A forced-air heat sink needs 255,000 cooling blades a year, each passing about 28 W to air that moves at 5 m/s along its 330 mm length. Each blade stands in a groove 1.8 mm wide and 3 mm deep with R0.4 floor corners, held to 0.1 mm in width; the metal on both sides is then squeezed inwards and must lock the blade against pulling out. Measured from the groove's mouth, a duct wall lies 73 mm away. Neighbouring blades stand at 4 mm pitch and need at least 2.5 mm of clear air between them. The blade's root may run 30 K above the air in the channel, and the metal may reach 125 °C.

At 255,000 a year, a blade should need little more than sawing to length, so the foot is part of the extruded section. Aluminium 6063-T6 extrudes thin and conducts about 200 W/mK.

The blade is 1.2 mm thick, which leaves a 2.8 mm gap, and stands 71 mm out of the groove, 2 mm short of the duct wall. Its two faces give 0.047 m². With a film of 37 W/m²K and a fin efficiency of 0.68, the root runs 28 / (37 x 0.047 x 0.68) = 24 K above the air.

The foot is a dovetail 3 mm deep that widens by 0.25 mm a side, so squeezed metal wedges it onto the floor. R0.4 corners match the groove and bring the widest line to 1.63 mm. That leaves 0.17 mm of play for dropping it in. The sole is flat so that it seats, and the tip is fully round.

The model, in OpenSCAD:

```openscad
// Fin. Extruded fin; the metal squeezed in from both sides wedges its foot onto the floor of a groove.
// Drawn foot up: the tip is at z = 0 and the groove's mouth at z = 71.

$fn = 96;

LENGTH = 330;
HEIGHT = 85;
BASE_T = 14;
FIN_T = 1.2;
FLARE = 0.25;  // a foot widens by this a side from the groove's mouth to its floor, a dovetail
SOLE_R = 0.4;  // corners of a foot and of its groove's floor
GROOVE_DEPTH = 3;
FIN_FREE = HEIGHT - BASE_T;

// The dovetail foot, from the groove's mouth at y = 0 to its floor.
module foot_section(t) {
    slope = FLARE / GROOVE_DEPTH;
    y = GROOVE_DEPTH - SOLE_R;
    // centre of the corner's arc, tangent to the flank and the sole
    x = t / 2 + slope * y - SOLE_R * sqrt(1 + slope * slope);

    hull() {
        translate([-t / 2, 0])
            square([t, GROOVE_DEPTH / 2]);
        for (side = [-1, 1])
            translate([side * x, y])
                circle(SOLE_R);
    }
}

// A round tip, a smooth blade and the dovetail foot.
module fin_section(t) {
    translate([0, t / 2])
        circle(t / 2);
    translate([-t / 2, t / 2])
        square([t, FIN_FREE - t / 2]);
    translate([0, FIN_FREE])
        foot_section(t);
}

rotate([90, 0, 0])
    linear_extrude(LENGTH, center = true)
        fin_section(FIN_T);
```
